The leads of a height probe and a curing lamp come out of the top of their block, on the last head of a printer. We want them covered, yet reachable in seconds by hand.

Zero is the middle of the slide's face, a flat vertical surface 37 wide; y is forward, z up. The probe block's top is at z -32, 36 wide and 34 deep. From it rises a post, 7 wide, whose front is at y 20, with an M3 thread at z -24. A plate, 28 wide and 4 thick, lies on the slide up to z 13, with an M4 cap head at z 7. The leads go back through this plate at x 7, z -16, then up a groove in the slide's face, 6.4 wide and 3.5 deep, to above z 40.5. Above z 40.5 another cover begins.

To the left the next head starts at x -20.5. To the right there's room up to x 27, and the lamp is on that side, at x 11. The head moves gently, at 15 mm/s up and down, and at 50 mm/s sideways and fore and aft with its carriage. Expect ethanol wipes. Sixty a year.

A box open at the back and bottom does the job: the slide closes the back and the probe block the bottom, but for a narrow gap at the right. It is 22 deep, so its 2 mm front wall lies on the post's end, and one thumb screw through a 3.4 mm hole holds it.

It stands 0.2 over the block and ends 0.5 under the next cover. On the left it keeps to the slide's edge at 18.5, 2 mm from the neighbour. On the right its lower part bulges to 22, which gives the lamp's leads more room where no head follows.

That stepped side would need several bends and open corners in sheet. Milled from 6061 it is one closed shell. Most inner corners have a 3.5 mm radius, so a 7 mm cutter clears the 20 mm depth from behind. Four slots, 15.5 x 1.8, are cut in the front on the lamp's side. It is anodised all over.

The part in CadQuery (millimetres):

```python
"""Probe housing. Seen from the front, x runs right and z up, as in the brief, but here y runs backward, and the slide's face is at y -38."""

import cadquery as cq

CLEARANCE = {2: 2.4, 2.5: 2.9, 3: 3.4, 4: 4.5, 5: 5.5}
seam = 0.2
slide_face = -38
cover_half = 18.5
probe_block_z = (-56, -32)
probe_hood_front = -60
knob_z = -24

low, top, bulge, t = probe_block_z[1] + seam, 40, cover_half + 3.5, 2
depth = slide_face - probe_hood_front

housing = (
    cq.Workplane("XZ", origin=(0, probe_hood_front, 0))
    .polyline([(-cover_half, low), (bulge, low), (bulge, 7), (cover_half, 10.5), (cover_half, top), (-cover_half, top)])
    .close()
    .extrude(-depth)
    .edges("|Y and >Z")
    .fillet(1)
    .edges(cq.selectors.NearestToPointSelector((cover_half, probe_hood_front + depth / 2, 10.5)))
    .fillet(3.5)
)

cavity = (
    cq.Workplane("XZ", origin=(0, probe_hood_front + t, 0))
    .polyline([
        (t - cover_half, low - 1),
        (bulge - t, low - 1),
        (bulge - t, 6),
        (cover_half - t, 9.5),
        (cover_half - t, top - t),
        (t - cover_half, top - t),
    ])
    .close()
    .extrude(-(depth - t))
    .edges("|Y and (not <Z)")
    .fillet(3.5)
)

slots = (
    cq.Workplane("XZ", origin=(11.5, probe_hood_front, -16.5))
    .rarray(1, 3.4, 1, 4)
    .slot2D(15.5, 1.8)
    .extrude(-t)
)

knob_hole = (
    cq.Workplane("XZ", origin=(0, probe_hood_front, knob_z))
    .circle(CLEARANCE[3] / 2)
    .extrude(-t)
)

result = housing.cut(cavity).cut(slots).cut(knob_hole)
```
